A glass cabinet door needs an upright along its hinge side that carries the pane and lets air in. Datum is the door's hinge edge and outer skin. The pivots, for 6 mm pins, are 10 in and 11 behind, at top and bottom of a 994 mm high door. The pane, 5 thick and 985.6 high, has its edge 69 in; it is taped over a 15 mm lap and stands on 3 mm rubber blocks. A clamp behind the pane has its foot 53.5 in, and nothing may show in front. The pane and far side weigh 7.1 kg and pull with 24 N·m about the pivots. The post stands 26 behind the skin. Air openings stay under 12 mm wide. The door may be turned over to hang on the other side, and must be earthed either way up. Make 3,000 a year.

With 3,000 a year and a row of like slots, I punch and fold this from 1.2 mm DC01. The face is 84 wide, which gives the pane its 15 mm lap.

Flanges 20 deep run along the hinge edge and across both ends. They stiffen the strip and, with the door shut, stay 6 mm clear of the post. As the door swings, its hinge edge turns on a radius of 13.5 mm about the pivots and passes the post, 26 - 11 = 15 mm behind them, with 1.5 mm to spare. The end flanges carry the pane's blocks and the pivots, in 6.4 holes. The weight pulls sideways at each pivot with only 24,000 / 994 = 24 N. The lower pivot also bears the whole door, with about 1 kg for this strip: (7.1 + 1) × 9.81 = 80 N. So a 2 mm steel bracket, welded inside, backs each end flange there. Both ends have the same pivot hole and a 4 mm hole for an earth stud, so either can be the bottom.

Air enters through slots of 40 × 6, one every 44.45 mm: 22 in all, of which a guard for the hinge pin closes two. At 45° each takes only 30 mm of width, from 23 to 53 in, and so just misses the clamp's foot. The clamp's studs are welded on behind, so the front shows no screws. Powder coat follows the welding, with the glued lap masked.

The part in CadQuery (millimetres):

```python
"""Hinge strip."""

import cadquery as cq

WIDTH = 600
U = 44.45
DOOR_W = 596
DOOR_H = 994
DOOR_D = 20
DOOR_T = 1.2
DOOR_R = 2
DOOR_V = 1
STRIP_W, SLOT_X, SLOT, SLOTS, SLOT_ANGLE = 84, 260, (40, 6), 22, 45
PIVOT = 12
PIN_HOLE = 6.4
PIVOT_X, PIVOT_Z = WIDTH / 2 - PIVOT, PIVOT - DOOR_V
DOOR_EARTH_X = 250

DOOR_BEND = DOOR_R + DOOR_T
STRIP_BACK = DOOR_W / 2 - STRIP_W - SLOT_X  # a strip's origin is on its column of slots
SLOT_YS = [U * (k - (SLOTS - 1) / 2) for k in range(SLOTS)]


def block(width, length, z, bends, r):
    """A block from the strip's back edge, with its lower edges rounded where the sheet bends."""
    return (
        cq.Workplane("XY", origin=(STRIP_BACK, 0, z))
        .box(width, length, DOOR_D, centered=(False, True, False))
        .edges(bends)
        .fillet(r)
    )


def hinge_holes(x):
    """The pivot and an earth stud in both end flanges, since either may be the lower one."""
    plane = cq.Workplane("XZ", origin=(x, 0, PIVOT_Z))
    pivot = plane.circle(PIN_HOLE / 2).extrude(DOOR_H / 2, both=True)
    earth = plane.center(DOOR_EARTH_X - PIVOT_X, 0).circle(2).extrude(DOOR_H / 2, both=True)
    return pivot.union(earth)


def door_strip(slot_ys):
    # skin and upright flange
    length = DOOR_H - 2 * DOOR_BEND
    upright = block(STRIP_W, length, 0, ">X and <Z", DOOR_BEND).cut(
        block(STRIP_W - DOOR_T, length, DOOR_T, ">X and <Z", DOOR_R)
    )
    # skin and both end flanges
    width = STRIP_W - DOOR_BEND
    ends = block(width, DOOR_H, 0, "|X and <Z", DOOR_BEND).cut(
        block(width, DOOR_H - 2 * DOOR_T, DOOR_T, "|X and <Z", DOOR_R)
    )
    slots = (
        cq.Workplane("XY")
        .pushPoints([(0, y) for y in slot_ys])
        .slot2D(*SLOT, -SLOT_ANGLE)
        .extrude(DOOR_T)
    )
    return upright.union(ends).cut(slots)


result = door_strip(SLOT_YS).cut(hinge_holes(PIVOT_X - SLOT_X))
```
